We need the upright that carries a robot arm on a lift; 120 a year. Datum: its vertical axis and lower end.

It stands on a 180 × 180 mm plate with the lift's nut, and ends at 764.5 mm under an equal plate that takes the arm. A 300 mm wide guide plate lies flat on its rear face over the lowest 128.5 mm. Two frames with 180.4 mm square openings, corner radius 8 mm, fit round it.

A fixed tube of 63.5 mm stands on the axis inside. Beside it a plug of 27 mm and a hose of 16 mm come down, and must be drawn out by hand at the front. A rubber plug for a 90 mm hole closes that place, centred 10 mm left of the axis and 98.5 mm up.

The arm bends the upright with up to 1,100 N m in any direction. At 1.9 m reach, this part may add 1 mm of droop. Indoors.

Stiffness decides here, and the plates at both ends are already 180 mm square. A square hollow section of that size meets them edge to edge for welding and gives the guide plate a flat seat. Sawn S235 section needs no tooling. But as bought it may be 0.8% over size, or 181.4 mm wide, and then the frames' 180.4 mm openings don't pass over it. So the frames' designer is asked to have each batch of section measured before its frames are cut, and their openings made 0.4 mm wider than its widest place, which is 181.8 mm for a section of 181.4 mm, with a corner radius no larger than the section's own. The upright itself stays at the section's nominal 180 mm.

With a 4 mm wall the second moment is about 14.2 million mm⁴. Over the 636 mm above the guide plate the head tilts by 1,100,000 × 636 / (210,000 × 14.2 million) = 0.23 mrad, or 0.45 mm at 1.9 m.

The inside is 172 mm wide, which leaves 54 mm between wall and inner tube for plug and hose.

The 90 mm hand hole goes through the front wall only. All but its top 15 mm lies at the height of the guide plate, which backs the section there. Even without that help, the stress beside it is about 10 MPa.

CAD program (OpenSCAD, mm):

```openscad
// Column.

$fn = 96;

LIFT_T = 15;
COLUMN = 180;
COLUMN_WALL = 4;
COLUMN_Z = 340;
NUT_PLATE_T = 11.5;
COLUMN_TOP = 1131;
HAND_HOLE = [-10, 450, 90];  // x, z, diameter

COLUMN_L = COLUMN_TOP - LIFT_T - COLUMN_Z - NUT_PLATE_T;
eps = 0.01;

module rounded_rectangle(w, h, r) {
    offset(r = r)
        square([w - 2 * r, h - 2 * r], center = true);
}

// Hollow section, with a corner radius of twice the wall.
module box_section(w, h, wall) {
    difference() {
        rounded_rectangle(w, h, 2 * wall);
        rounded_rectangle(w - 2 * wall, h - 2 * wall, wall);
    }
}

difference() {
    linear_extrude(height = COLUMN_L)
        box_section(COLUMN, COLUMN, COLUMN_WALL);

    translate([HAND_HOLE[0], -COLUMN / 2 - eps, HAND_HOLE[1] - COLUMN_Z - NUT_PLATE_T])
        rotate([-90, 0, 0])
            cylinder(d = HAND_HOLE[2], h = COLUMN_WALL + 2 * eps);
}
```
